Behind the ankle servo of a 375 g two-legged robot, a second support keeps the foot in line with the leg, and this part is its fixed half. Taking the ankle axis as datum, an M3 pivot screw passes through the part on that axis and clamps a brass bush, 5 mm across and 4 mm long, to its rear face, while a leg plate turns on the bush and can bring up to 3.7 N. The foot's top lies 17 mm below the axis: a 3 mm plate with two slots, 4.8 x 3.3 mm, centred 7.75 mm to either side, and an M3 screw rising 6 mm above it on the centre line. Over this part, the leg's parts hang to 23.2 mm above the axis; 6,000 see-through pieces a year must come without tooling.

The part only has to hold a screw 17 mm above the foot, so a laser-cut tongue of 3 mm clear acrylic is enough.

It is 20 mm wide with a round top of 10 mm radius about the axis. That radius is the same at every roll angle and stays 13.2 mm below the leg's hanging parts.

The pivot hole is a plain 3.2 mm. Nothing turns in it, because the bush carries the motion, so the acrylic does not wear. The full load on the screw gives 3.7 / (3 x 3) = 0.4 MPa of bearing pressure.

At the foot, two 4.5 mm tabs with chamfered tips enter the slots. A T-slot between them holds an M3 nut 2.4 mm above the foot, and its channel ends at 7.6 mm. That leaves 7.8 mm of solid sheet below the pivot hole.

CAD program (CadQuery, mm):

```python
"""Pivot upright. The ankle axis is at x = y = 0, +y points down to the foot, and the rear face is z = T."""

import cadquery as cq

T = 3.0
SLOT_PLAY = 0.3
TAB_LEAD = 0.4
M3_HOLE = 3.2
NUT_AF, NUT_H = 5.5, 2.4  # ISO 4032 M3
TEE_SEAT, TEE_DEPTH = 2.4, 7.6  # from a plate's shoulder to its nut, and to the end of the screw's channel
ANKLE_Z = 23.0
LEG_W = 20.0
LEG_TAB = 4.5
FOOT_TOP = 2 * T


def tee_slot():
    """Channel for an M3 screw and pocket for its nut, running in along +y from a shoulder at y = 0."""
    channel = cq.Workplane("XY").box(M3_HOLE, TEE_DEPTH, T, centered=(True, False, False))
    pocket = cq.Workplane("XY").box(
        NUT_AF + SLOT_PLAY, NUT_H + SLOT_PLAY, T, centered=(True, False, False)
    )
    return channel.union(pocket.translate((0, TEE_SEAT, 0)))


def tab(width):
    """A tab with lead-in chamfers, standing out along +y from a shoulder at y = 0."""
    return (
        cq.Workplane("XY")
        .box(width, T, T, centered=(True, False, False))
        .edges("|Z and >Y")
        .chamfer(TAB_LEAD)
    )


def tongue(length):
    """A leg-wide blank, round about the origin, with a T-slot and two tabs at its shoulder, y = length."""
    blank = (
        cq.Workplane("XY")
        .moveTo(-LEG_W / 2, 0)
        .threePointArc((0, -LEG_W / 2), (LEG_W / 2, 0))
        .lineTo(LEG_W / 2, length)
        .lineTo(-LEG_W / 2, length)
        .close()
        .extrude(T)
    )
    x = (LEG_W - LEG_TAB) / 2
    return (
        blank.union(tab(LEG_TAB).translate((-x, length, 0)))
        .union(tab(LEG_TAB).translate((x, length, 0)))
        .cut(tee_slot().rotate((0, 0, 0), (0, 0, 1), 180).translate((0, length, 0)))
    )


upright = tongue(ANKLE_Z - FOOT_TOP).cut(
    cq.Workplane("XY").circle(M3_HOLE / 2).extrude(T)  # for the pivot screw
)

result = upright
```
